A machine's operating panel is a flat plate on a sloping steel box, whose face measures 392 x 250 mm. From the face's centre, the box has an opening of 332 x 200 mm and M4 nuts at x = ±175, y = ±108 mm. The plate carries a touch panel with a 214 x 158 mm rim for a cut-out of 197 x 141 mm. It also carries start, stop and emergency buttons for 22.5 mm holes, with contact blocks 38 mm high behind and an emergency head 40 mm across. Someone may hit the emergency button with 150 N. Hands are often wet. We need 40 each year.

Aluminium 5052, laser cut flat and anodised, gives a clean face that wet hands don't rust, with no paint to chip at the cut-outs. The plate is 366 x 234 mm and overlaps the opening by 17 mm all round, so a blow is carried by the box's rim and not by the screws.

The screen sits 55 mm left of centre and 15 mm up, which leaves a column for the buttons at x = 117 mm. They are 59 mm apart, so the contact blocks clear each other by 21 mm. The emergency button is lowest, nearest the hand.

With 150 N on it, 55 mm from the opening's lower edge, the bending moment is 150 x 55 x 145/200 = 6.0 N m. The strip beside the screen keeps 100 mm of width after the hole. At 3.04 mm thick its modulus is 154 mm³, which gives 39 MPa.

CAD program (OpenSCAD, mm):

```openscad
// Control plate.

$fn = 96;

PLATE = 3.04;
PANEL_W = 366;
PANEL_H = 234;
PANEL_R = 6;
PANEL_BOLTS = [for (x = [-175, 175], y = [-108, 108]) [x, y]];
SCREEN_AT = [-55, 15];
SCREEN_CUT = [197, 141];
BUTTON_X = 117;
BUTTON_YS = [73, 14, -45];

module panel_outline() {
    offset(r = PANEL_R)
        square([PANEL_W - 2 * PANEL_R, PANEL_H - 2 * PANEL_R], center = true);
}

module plate() {
    linear_extrude(height = PLATE)
        difference() {
            panel_outline();
            translate(SCREEN_AT)
                square(SCREEN_CUT, center = true);
            for (y = BUTTON_YS)
                translate([BUTTON_X, y])
                    circle(d = 22.5);  // 22 mm control devices
            for (p = PANEL_BOLTS)
                translate(p)
                    circle(d = 4.5);
        }
}

plate();
```
